A latch on an oven's door needs something on the cabinet to hook behind, 1,000 a year, in a laboratory where surfaces are wiped with alcohol. The hook is a 9.9 mm spindle with a cross pin 5 mm thick and 22 mm long, which enters with the pin level, turns upright and then pulls forward at the plane of the cabinet's front face; centred on the spindle, that face has a 32 mm hole and two M5 threads, 25 mm above and below, and 8 mm in front of it is free. Door springs pull with 60 N and a hand may tug with 80 N more, so allow 140 N, and note that the hinges let the door be set up to 1.5 mm to either side.

A flat plate over the cabinet's hole is enough, since the hook pulls in the plane of the plate's back. I cut it by laser from 3 mm S235 steel, tumble the edges and chrome it, because the pin rubs on it at every closing.

The plate is 44 × 68 mm. Its level slot, 30 × 12 mm, passes the 22 mm pin with 4 mm at each end and the spindle with 1 mm above and below. Once upright, the pin laps the steel by 5 mm on both sides of the slot.

Beside the slot only 14 mm of width remains, and that section carries the bending between the screws: 70 × 19 / (14 × 3² / 6) = 63 MPa, about a quarter of the yield.

The screw holes are slots of 8 × 5.5 mm. They let the plate follow the door 1.5 mm to either side.

The part in FreeCAD (millimetres):

```python
"""Keeper."""

import FreeCAD as App
import Part
from FreeCAD import Vector

CLEAR_M5 = 5.5
KEEPER_T, KEEPER_HOLES = 3, [(0, -25), (0, 25)]


def plate(w, h, t, r):
    p = Part.makeBox(w, h, t, Vector(-w / 2, -h / 2, 0))
    corners = [e for e in p.Edges if e.BoundBox.ZLength > t / 2]
    return p.makeFillet(r, corners)


def slot(length, width, t, x=0, y=0):
    r = width / 2
    c = length / 2 - r
    a, b = Vector(x - c, y - r, 0), Vector(x + c, y - r, 0)
    d, e = Vector(x + c, y + r, 0), Vector(x - c, y + r, 0)
    outline = Part.Wire([
        Part.LineSegment(a, b).toShape(),
        Part.Arc(b, Vector(x + c + r, y, 0), d).toShape(),
        Part.LineSegment(d, e).toShape(),
        Part.Arc(e, Vector(x - c - r, y, 0), a).toShape(),
    ])
    return Part.Face(outline).extrude(Vector(0, 0, t))


p = plate(44, 68, KEEPER_T, 5)
p = p.cut(slot(30, 12, KEEPER_T))
for x, y in KEEPER_HOLES:
    p = p.cut(slot(8, CLEAR_M5, KEEPER_T, x, y))

result = p
Part.show(result)
```
